This is the front of a toy robot's head, with the front half of its turning neck. Origin: neck axis, at the body's shelves; x to the robot's left, y back, z up, in mm.

- Body: bore 31.4; a clamp ring 2.2 above the shelves, with a sprung pad at x -17.5 that presses with 2 N on what turns under it; room 39 across between them. Collars beside the neck rise to z 12.2, and the head turns above them. A stop at the front, radius 16.5 to 21, reaches x -2; meet it after 35° of left turn.
- Rear cover: joint through the axis, upright to z 13, then leaning back 27.5°. Its four 2.3 x 8 screws, at x ±22.4, z 21.5 and 53.5, seat 3.6 behind the joint. In front of each is a socket, 4.8 across and 1.8 deep.
- Light board, 1 thick, front at y -17: 2.5 holes at x ±9, z 29. Its two 1.1 wires leave down the neck and get tugged.
- Lamp pane: 42 wide, z 33 to 38.5. It slips over the light board's pegs with 2.9 holes. Visor: 2.5 holes at x ±6.5, z 45.8; pane 30 wide, z 52 to 56; it also shows at the temples.

Loads: 100 N down, 0.34 N m twist, table falls. 100,000 a year, indoors.

The part has to look like a face and work as half a bearing. At this volume it is injection moulded in ABS, drawn forward, with 1.8 mm walls. The temple windows face sideways and need a slide each.

The neck is 31 mm across, which leaves 0.2 mm a side in the bore. Its flange is 2 mm thick, so it has 0.2 mm under the clamp ring except at the pad, and 38 mm across. Over the front it is cut back to 32.4 mm, and the end of that cut meets the stop at 35°. The twist puts 0.34 / 0.0166 = 20 N there.

Four 4.6 mm posts carry 1.8 mm pilots for the screws. They end in 4.5 mm spigots that stand 1.8 mm past the joint and locate the rear cover. Pegs of 2.3 mm take the visor and the light board.

Half a bridge crosses the neck, with half of a 2.8 mm hole. The two wires pass side by side, and a knot above it takes a tug.

CAD program (build123d, mm):

```python
"""Face cover. The origin here lies 5.5 behind the neck axis and 94.5 below the body's shelves; the axes run as in the brief."""

import math
from functools import cache
from build123d import *

NECK_Y, NECK_D, NECK_TURN = -5.5, 31, 35
HEAD_WALL = 1.8
DRAFT = 0.6
RELIEF = 0.6
PILOT = 1.8
PILOT_DEPTH, PIN_DRAFT = 19, 0.5  # as deep as a core pin of that size stands
POST_D = 4.6
SPIGOT_D = POST_D - 0.1
LEAD_IN = 0.3
CHIN_Z, SKULL_MID = 107.5, 132
SEAM_RAKE = 0.52  # the seam between face and rear cover leans back toward the horn tips


def seam(z):
    return NECK_Y + SEAM_RAKE * max(z - CHIN_Z, 0)


SKULL = [  # y at SKULL_MID, rake, half width, chin, crown, height of the widest line, fullness below and above it, narrowing of the jaw
    (-35.8, -0.22, 3, 126, 135, 130.5, 2, 2, 0),
    (-33, -0.22, 11, 114, 144, 131, 2.6, 2.6, 0.05),
    (-26.5, -0.15, 18.3, 109.6, 150, 133, 3.8, 3, 0.1),
    (-17, 0, 23.7, 108.5, 153.5, 135, 5.2, 3.4, 0.13),
    (-6, 0.25, 27.8, 108, 154.9, 136, 6, 3.6, 0.15),
    (seam(SKULL_MID), SEAM_RAKE, 31, CHIN_Z, 155.7, 137, 6.4, 3.8, 0.19),
    (seam(SKULL_MID) + 2.5, SEAM_RAKE, 31.3, CHIN_Z - 0.1, 155.8, 137, 6.4, 3.8, 0.19),
]
NAPE = [
    (seam(SKULL_MID) - 2.5, *SKULL[-1][1:]),
    SKULL[-2],
    (15.5, 0.36, 29.9, 108.4, 155, 137, 5.6, 3.8, 0.19),
    (21.5, 0.2, 26, 112, 152.8, 137, 4.4, 3.7, 0.16),
    (25.3, 0.08, 16.5, 120.5, 148.7, 137, 3, 3, 0.08),
    (27, 0.04, 4, 133.5, 140.5, 137, 2, 2, 0),
]
BROW = [(0, -40, 134.8), (11.5, -38.6, 134.7), (20.3, -30.5, 134.6), (28.3, -12, 134.4), (30.3, 12, 134), (0, -40.2, 142.3), (11, -38.8, 142.3), (0, -38.7, 145.8), (11, -37, 145.6),
        (18.6, -30.5, 144.3), (0, -30, 152.3), (16.3, -26.3, 151.7), (29.4, 1, 149.2), (26.3, 0, 151.7), (30.2, 22, 149.7), (26.6, 22, 152.4), (0, 22, 154.5)]
CHEEK = [(17, -21.5, 122), (29.8, -20.5, 122), (17, -21.5, 131.6), (30.8, -20.5, 131.6), (17, 10, 121.4), (31.3, 10, 121.4), (17, 10, 132.6), (32.6, 10, 132.6)]
EAR = [(30.3, -19.5, 122.6), (31.1, -17, 131), (34.6, 5, 145.5), (32.5, 4.5, 146.3), (17, -17, 131), (17, -19.5, 122.6), (31.9, 6, 122.2), (35.3, 18, 145.6), (17, 18, 146.8), (17, 6, 122), (17, 4.5, 146.3)]
HORN_OUTLINE = [(29, 119.5), (33.3, 124), (36, 135), (37.5, 158.5), (36.8, 161), (34, 161), (24, 145), (24, 123)]  # x, z on the seam
HORN_RIDGES = [(34.2, 145, -9.5), (28, 145, -9.5), (36.2, 160.4, -2.2), (34.6, 160.4, -2.2), (31.5, 127, -5), (34, 131, 14.5), (27, 131, 14.5), (36.2, 159.8, 5.5), (34.6, 159.8, 5.5), (29.5, 122, 9)]  # x, z, behind the seam
BROW_WINDOW = [(-12.3, 146.4), (12.3, 146.4), (15.3, 149.3), (8, 150.2), (0, 150.4), (-8, 150.2), (-15.3, 149.3)]  # x, z
TEMPLE_WINDOW = [(-27.3, 136.8), (-13.5, 136.8), (-3, 147.3), (-29.5, 142.3)]  # y, z
EYE_HALF = [(0, 129.3), (4.6, 129.3), (7, 127.3), (17, 128.2), (21, 133), (11, 132.2), (0, 131.9)]
EYE = EYE_HALF[1:] + [(-x, z) for x, z in EYE_HALF[-2:0:-1]]
MASK = [(-21.5, 134), (-21.5, 118), (-17, 114.4), (-11, 112.3), (-4, 111.4), (4, 111.4), (11, 112.3), (17, 114.4), (21.5, 118), (21.5, 134)]
HEAD_SCREWS = [(side * 22.4, z) for z in (116, 148) for side in (-1, 1)]  # x, z
PEG_D = 2.3
PEG_HOLE = 2.5
VISOR_PEGS, LAMP_PEGS = [(-6.5, 140.3), (6.5, 140.3)], [(-9, 123.5), (9, 123.5)]  # x, z
LIGHT_Y = -22.5
FLANGE_D, FLANGE_Z, FLANGE_T, RIM_D = 38, 94.5, 2, 32.4
GATE_LIP_X = 8.5
GRIP_W, GRIP_Z, GRIP_T, GRIP_HOLE = 8, 103, 2.2, 2.8  # a bridge in the neck; the light's lead is knotted above its hole
EAR_T = 2
EAR_W = 4.7
CLAMP_SPAN = 18.85
LUG_ANGLE = 90 - NECK_TURN - math.degrees(math.atan2(EAR_T, CLAMP_SPAN - EAR_W / 2))  # from the x axis to each end of the flange's cut; the stop is an ear of the clamp ring


def slope(degrees):
    return math.tan(math.radians(degrees))


def even(rows, count):
    """Rows at even steps, on curves through the given ones that never overshoot them."""
    steps = [math.dist(a[:5], b[:5]) for a, b in zip(rows, rows[1:])]
    rates = [[(v - u) / h for u, v in zip(a, b)] for a, b, h in zip(rows, rows[1:], steps)]
    slopes = [rates[0], *([2 * p * q / (p + q) if p * q > 0 else 0 for p, q in zip(a, b)] for a, b in zip(rates, rates[1:])), rates[-1]]
    out = []
    for i in range(count):
        s, k = i * sum(steps) / (count - 1), 0
        while k < len(steps) - 1 and s > steps[k]:
            s, k = s - steps[k], k + 1
        t, h = s / steps[k], steps[k]
        out.append([(1 + 2 * t) * (1 - t) ** 2 * a + t * (1 - t) ** 2 * h * p + t * t * (3 - 2 * t) * b + t * t * (t - 1) * h * q for a, b, p, q in zip(rows[k], rows[k + 1], slopes[k], slopes[k + 1])])
    return out


def full(degrees, n):
    """A point of the unit oval of fullness n: 2 is a circle, 6 nearly a square."""
    c, s = math.cos(math.radians(degrees)), math.sin(math.radians(degrees))
    r = (abs(c) ** n + abs(s) ** n) ** (-1 / n)
    return r * c, r * s


def normals(net, closed):
    """The normal at each point of a net of sections."""
    def around(line, k, closed=False):
        return line[(k + 1) % len(line)] - line[k - 1] if closed else line[min(k + 1, len(line) - 1)] - line[max(k - 1, 0)]
    return [[around([r[k] for r in net], i).cross(around(row, k, closed)).normalized() for k in range(len(row))] for i, row in enumerate(net)]


def drafted(plane, outline, length, draft=DRAFT, radius=0):
    """An outline on a plane, extruded so that it narrows by the draft; a negative length runs against the plane's normal."""
    area = sum(a[0] * b[1] - a[1] * b[0] for a, b in zip(outline, outline[1:] + outline[:1]))
    with BuildPart() as block:
        with BuildSketch(plane) as sketch:
            Polygon(*(outline if area > 0 else outline[::-1]), align=None)
            if radius:
                fillet(sketch.vertices(), radius)
        extrude(amount=length, taper=draft)
    return block.part


def along_x(outline, x0, x1, draft=DRAFT, radius=0):
    return drafted(Plane.YZ.offset(x0), outline, x1 - x0, draft, radius)


def along_y(outline, y0, y1, draft=DRAFT, radius=0):
    return drafted(Plane.XZ.offset(-y0), outline, y0 - y1, draft, radius)


def rect(u0, u1, v0, v1):
    return [(u0, v0), (u1, v0), (u1, v1), (u0, v1)]


def pin(start, end, d, draft=DRAFT):
    """A boss or a cored hole: d across at start, widening by the draft toward end (narrowing, if the draft is negative)."""
    way = Vector(end) - Vector(start)
    plane = Plane(origin=start, z_dir=way)
    return Solid.make_cone(d / 2, d / 2 + way.length * slope(draft), way.length, plane) if draft else Solid.make_cylinder(d / 2, way.length, plane)


def pilot(mouth, bottom, d=PILOT):
    """A cored hole for a thread-forming screw, d across halfway down, or 6 down in a deeper one."""
    return pin(mouth, bottom, d + min(math.dist(mouth, bottom), 12) * slope(PIN_DRAFT), -PIN_DRAFT)


def spigot(tip, root, d, draft=DRAFT):
    """A peg with a lead-in at its tip."""
    with BuildPart() as peg:
        add(pin(tip, root, d, draft))
        chamfer(peg.faces().filter_by(GeomType.PLANE).sort_by_distance(tip)[0].edges(), LEAD_IN)
    return peg.part


def lead_in(mouth, inward, d):
    """The countersink at the mouth of a hole."""
    return pin(Vector(mouth) - Vector(inward) * 0.2, Vector(mouth) + Vector(inward) * (LEAD_IN + 0.2), d + 2 * (LEAD_IN + 0.2), -45)


def stone(corners):
    """The smallest solid with flat faces round these corners."""
    with BuildPart() as solid:
        ConvexPolyhedron(corners)
    return solid.part


def faceted(corners, inset=0):
    """A plate over these corners, faces that lie within 9 degrees of each other cut as one facet. With an inset: the room that such a wall leaves in it."""
    facets = []
    for face in stone(corners).faces().sort_by(SortBy.AREA, reverse=True):
        normal = face.normal_at()
        like = next((f for f in facets if f[0].get_angle(normal) < 9), None)
        if like is None:
            facets.append(like := [normal, Vector(), Vector(), 0])
        like[1:] = like[1] + normal * face.area, like[2] + face.center() * face.area, like[3] + face.area
    block = Solid.make_box(400, 400, 400, Plane((-200, -200, -100)))
    for _, normal, middle, area in facets:
        block = block.split(Plane(middle / area, z_dir=normal).offset(-inset), Keep.BOTTOM)
    return block


def both(points):
    """Points and their mirror images across the head's middle, x = 0."""
    return sorted({(side * p[0], *p[1:]) for p in points for side in (-1, 1)})


@cache
def skull(front, inset=0):
    """The smooth front or rear of the head, running a little past the seam."""
    rows = even(SKULL if front else NAPE, 22)
    net = [[Vector(u * half * (1 - jaw * min(v, 0) ** 2), y + rake * (z - SKULL_MID), z)
            for degrees in range(-90, 270, 12) for u, v in [full(degrees, n_high if 0 < degrees < 180 else n_low)] for z in [mid + v * (high - mid if v > 0 else mid - low)]]
           for y, rake, half, low, high, mid, n_low, n_high, jaw in rows]
    sections = []
    for k, (row, ways, (y, rake, *_)) in enumerate(zip(net, normals(net, True), rows)):
        points = [p - n * inset for p, n in zip(row, ways)]
        if k in (0, len(net) - 1):
            y += 0 if (k > 0) == front else inset if front else -inset
            points = [Vector(p.X, y + rake * (p.Z - SKULL_MID), p.Z) for p in points]
        sections.append(Wire([Edge.make_spline(points, periodic=True, parameters=list(range(len(points) + 1)))]))
    return Solid.make_loft(sections)


def behind_seam():
    return along_x([(NECK_Y, 60), (90, 60), (90, 200), (seam(200), 200), (NECK_Y, CHIN_Z)], -90, 90, 0)


def horn(side):
    return faceted([(side * x, seam(z), z) for x, z in HORN_OUTLINE] + [(side * x, seam(z) + behind, z) for x, z, behind in HORN_RIDGES])


def horn_room(side, front, inset):
    """The hollow in a horn's front or rear half, open toward the seam."""
    ridges = [(side * x, seam(z) + behind, z) for x, z, behind in HORN_RIDGES if (behind < 0) == front]
    return faceted([(side * x, seam(z) + past, z) for x, z in HORN_OUTLINE for past in (0, 6 if front else -6)] + ridges, inset)


def sided(corners, side):
    return [(side * x, y, z) for x, y, z in corners]


@cache
def face_skin():
    with BuildPart() as mask:
        add(along_y(MASK, -12, -45))
        add(skull(True, -RELIEF), mode=Mode.INTERSECT)
    with BuildPart() as skin:
        add(skull(True))
        add(mask.part)
        add(faceted(both(BROW)))
        for side in (-1, 1):
            add([faceted(sided(CHEEK, side)), faceted(sided(EAR, side)), horn(side)])
        add(behind_seam(), mode=Mode.SUBTRACT)
    return skin.part


def grown(outline, by):
    """An outline moved outward all round."""
    way = 1 if sum(a[0] * b[1] - a[1] * b[0] for a, b in zip(outline, outline[1:] + outline[:1])) > 0 else -1
    out = []
    for before, here, after in zip(outline[-1:] + outline[:-1], outline, outline[1:] + outline[:1]):
        a, b = ((Vector(*q) - Vector(*p)).normalized().cross(Vector(0, 0, way)) for p, q in ((before, here), (here, after)))
        out.append(tuple(Vector(*here) + (a + b) * by / (1 + a.dot(b)))[:2])
    return out


def head_room(front, inset):
    with BuildPart() as armour:
        add([horn_room(side, front, inset) for side in (-1, 1)])
        if front:
            add(faceted(both(BROW), inset))
            for side in (-1, 1):
                add([faceted(sided(EAR, side), inset), faceted(sided([(x, y + 3, z) for x, y, z in CHEEK], side), inset)])
    with BuildPart() as room:
        add(skull(front, inset))
        add(armour.solids())
    return room.part


def neck_bore():
    lip = rect(GATE_LIP_X, NECK_D / 2, FLANGE_Z - FLANGE_T, FLANGE_Z + FLANGE_T)
    with BuildPart() as bore:
        add(pin((0, NECK_Y, FLANGE_Z - 1), (0, NECK_Y, 112), NECK_D - 2 * HEAD_WALL, 0))
        add([along_y(lip, NECK_Y, NECK_Y + way * NECK_D / 2, -DRAFT) for way in (-1, 1)], mode=Mode.SUBTRACT)
    return bore.part


def neck(way):
    """The front (-1) or rear (1) half of the neck and its flange."""
    with BuildPart() as half:
        with BuildSketch(Plane.XY.offset(FLANGE_Z - 1)):
            with Locations((0, NECK_Y)):
                Circle(FLANGE_D / 2)
                Polygon((0, 0), *((side * 25 / slope(LUG_ANGLE), way * 25) for side in (way, -way)), align=None, mode=Mode.SUBTRACT)
                Circle(RIM_D / 2)
        extrude(amount=FLANGE_T + 2)
        add(along_y(rect(-25, 25, FLANGE_Z, FLANGE_Z + FLANGE_T), NECK_Y, NECK_Y + way * 25), mode=Mode.INTERSECT)
        add(pin((0, NECK_Y, FLANGE_Z + 1), (0, NECK_Y, CHIN_Z + 4), NECK_D, 0))
        add(behind_seam(), mode=Mode.INTERSECT if way > 0 else Mode.SUBTRACT)
    return half.part


def cord_grip(way):
    """The front (-1) or rear (1) half of the bridge in the neck."""
    with BuildPart() as half:
        add(along_y(rect(-GRIP_W / 2, GRIP_W / 2, GRIP_Z, GRIP_Z + GRIP_T), NECK_Y + way * (NECK_D / 2 - 1.4), NECK_Y))
        with Locations((0, NECK_Y, GRIP_Z + GRIP_T)):
            Hole(GRIP_HOLE / 2)
    return half.part


def post_end(z):
    return seam(z) + 1.8


def temple_window(side):
    return along_x(grown(TEMPLE_WINDOW, 1.2), side * 33, side * 15, 5)


def front_windows():
    return [along_y(grown(EYE, 0.3), -45, -14), along_y(grown(BROW_WINDOW, 0.3), -45, -23)]


def head_post(x, z):
    """A screw post, joined over its whole width to the nearest corner of the head."""
    corner = Vector(math.copysign(0.5, x), 0, math.copysign(0.9, z - SKULL_MID))
    with BuildPart() as post:
        with BuildSketch(Plane((x, post_end(z), z), x_dir=corner, z_dir=(0, -1, 0))):
            with Locations((3, 0)):
                SlotCenterToCenter(6, POST_D)
        extrude(amount=post_end(z) + 35, taper=-DRAFT)
    return post.part


with BuildPart() as room:
    add(head_room(True, HEAD_WALL))
    add([*(head_post(x, z) for x, z in HEAD_SCREWS), *(spigot((x, -34, z), (x, -42, z), PEG_D, 0) for x, z in VISOR_PEGS),
         *(spigot((x, LIGHT_Y + 2, z), (x, LIGHT_Y - 1, z), PEG_D, 0) for x, z in LAMP_PEGS), *(pin((x, LIGHT_Y - 0.2, z), (x, -42, z), PEG_HOLE) for x, z in LAMP_PEGS)], mode=Mode.SUBTRACT)
with BuildPart() as face:
    add(face_skin())
    add(neck(-1))
    add(room.part, mode=Mode.SUBTRACT)
    add([spigot((x, post_end(z), z), (x, seam(z) - 2, z), SPIGOT_D) for x, z in HEAD_SCREWS])
    add([neck_bore(), *front_windows(), temple_window(-1), temple_window(1),
         *(along_y(rect(side * 23.2, side * 29, 123.1, 130.4), -23, -18.7, 3) for side in (-1, 1)),  # a pocket in each cheek
         *(pilot((x, post_end(z) + 0.1, z), (x, post_end(z) - (PILOT_DEPTH if z > SKULL_MID else 11), z)) for x, z in HEAD_SCREWS)], mode=Mode.SUBTRACT)
    add([lead_in((x, post_end(z), z), (0, -1, 0), PILOT + 0.1) for x, z in HEAD_SCREWS], mode=Mode.SUBTRACT)
    add(cord_grip(-1))

result = face.part
```
